- Holds a pin or a bearing on a shaft's end, pulled down by one central M10 screw with a 16 mm head. One washer should serve all places on a robot arm.
- Six places: the end of a 40 mm pin, with the washer resting on a flat casting face round the pin's hole.
- Two places: the end of a 50 mm shaft, resting on a bearing's inner ring. Beyond 59.5 mm diameter it could touch rollers or cage.
- Each shaft end lies 1 mm below the face, so only the rim bears.
- At one place a cap closes the space 18.5 mm above the face; the 10 mm high screw head must fit as well.
- The screw is tightened to a clamp of about 8 kN.
- Indoors, some exposed to dust and damp.
- 800 a year.

One size has to rest on a 50 mm ring without reaching 59.5 mm. That leaves little choice: 58 mm outside, with an 11 mm hole for the M10 screw.

Thickness is set by dishing. On the 50 mm bearing the clamp acts about 19 mm inside the support. For a ring, 3 × 8,000 × 19.25 / (π × 8² × 5.5 × ln(58/11)) gives about 250 MPa at 8 mm thick. At 6 mm it would be 450 MPa, beyond what plain C45 holds. Thicker than 8.5 mm, the screw head would meet the cap. So it is 8 mm.

I turn it from C45 bar and part it off, with 0.5 mm chamfers on all edges, so it fits either way round. Zinc plating protects the ones that stay in the open.

The part in FreeCAD (millimetres):

```python
"""End washer."""

import FreeCAD as App
import Part
from FreeCAD import Vector

CLEAR = {3: 3.4, 4: 4.5, 5: 5.5, 6: 6.6, 8: 9, 10: 11, 12: 13.5, 16: 17.5, 20: 22}

edge = 0.5

WASHER_T = 8

outside = Part.makeCylinder(58 / 2, WASHER_T)
inside = Part.makeCylinder(CLEAR[10] / 2, WASHER_T)
piece = outside.cut(inside)
rims = [e for e in piece.Edges if isinstance(e.Curve, Part.Circle)]
piece = piece.makeChamfer(edge, rims)

result = piece
Part.show(result)
```
